Shoppers press a small try-me button on the end of a lead to start a toy spider, and this is the button's lower half, 30,000 a year, kept dry. All heights are from its base, on the button's axis: a round board 13.6 mm across and 1 mm thick lies with its underside at 2.8 mm and takes the press, 1.6 N on its switch; a cover comes down over the top, rests at 7.3 mm, and has a skirt of 21.8 mm bore down to 5 mm, with three beads 0.45 mm high inside it whose ramps end at 6.35 mm. A twin lead with two 0.9 mm cores enters from one side under the board, and a pull on it must not reach the solder joints.

The cover's beads need an edge to catch, so the cup ends in a brim 21.6 mm across, from 6.3 to 7.3 mm high. It clears the skirt by 0.1 mm a side, and the beads reach 0.35 mm under it. A bevel on its upper edge leads them over.

Below the brim the cup is only 16.6 mm across, which leaves room for the beads. The wall is 1.2 mm. Inside, a ledge at 2.8 mm carries the board all round except at the lead's notch, so the press goes straight to the base.

The lead comes in through that notch, 2.2 mm wide at its foot. Under the board stand two posts, 3.6 mm across and 6 mm between centres. Each core goes about half a turn round one, and friction there takes only part of the pull: at a coefficient of 0.3 it falls by e^(0.3π) = 2.6 times, so some 40% would still reach the solder joints. Hot-melt glue therefore beds both cores all round the posts before the board goes in, filled to 2.6 mm from the base so that it covers them and stays 0.2 mm clear of the board. Half a turn puts 7.1 mm of each core in the glue, or 20 mm² of its insulation; at 1 MPa, a low shear strength for such glue on PVC, that holds 20 N a core without any friction, so a pull of up to 40 N on the lead ends at the posts. The glue sticks poorly to PP, but it encloses the posts and so can't slide. Injection moulding in PP forms it all without slides, since the notch is open at the top and the mould parts at the brim.

The part in CadQuery (millimetres):

```python
"""Button cup."""

import math
import cadquery as cq

DRAFT = 0.6  # of bosses, ribs and pockets
CUP_R, CUP_HEIGHT, CUP_WALL, CUP_CHAMFER = 8.3, 7.3, 1.2, 1.2
BRIM_R = 10.8
BRIM = 1
BUTTON_BOARD_R = 6.8
BUTTON_BOARD_Z = 2.8
RELIEF_D, RELIEF_AT = 3.6, (1, 3)  # under the board each core goes round a post, bedded in hot-melt glue that takes the pull on the lead
LEAD_WIDTH = 2.2


def tan(degrees):
    return math.tan(math.radians(degrees))


def post(d, z0, z1, at=(0, 0), draft=DRAFT):
    """A round post, d across at its top z0, that widens down to z1 by its draft."""
    high, r = z0 - z1, d / 2
    return cq.Workplane(obj=cq.Solid.makeCone(r + high * tan(draft), r, high, cq.Vector(*at, z1)))


def block(wide, long, z0, z1, at=(0, 0), draft=DRAFT):
    """A block or pocket, wide x long at z0, that widens up to z1 by its draft."""
    return cq.Workplane("XY", origin=(*at, z0)).rect(wide, long).extrude(z1 - z0, taper=-draft)


BRIM_Z = CUP_HEIGHT - BRIM

lead_notch = block(BRIM_R, LEAD_WIDTH, CUP_WALL + 0.2, CUP_HEIGHT, (-BRIM_R, 0))

inner, ledge = CUP_R - CUP_WALL, BUTTON_BOARD_R - 0.7
cup = (
    cq.Workplane("XZ")
    .polyline([(0, 0), (CUP_R - CUP_CHAMFER, 0), (CUP_R - 0.1, CUP_CHAMFER), (CUP_R, BRIM_Z), (BRIM_R, BRIM_Z), (BRIM_R, BRIM_Z + BRIM / 2), (BRIM_R - 0.3, CUP_HEIGHT),
               (inner, CUP_HEIGHT), (inner - 0.1, BUTTON_BOARD_Z), (ledge, BUTTON_BOARD_Z), (ledge - 0.05, CUP_WALL), (0, CUP_WALL)])
    .close()
    .revolve(360, (0, 0), (0, 1))
)
for side in (1, -1):
    cup = cup.union(post(RELIEF_D, BUTTON_BOARD_Z, CUP_WALL, (RELIEF_AT[0], side * RELIEF_AT[1])))

result = cup.cut(lead_notch)
```
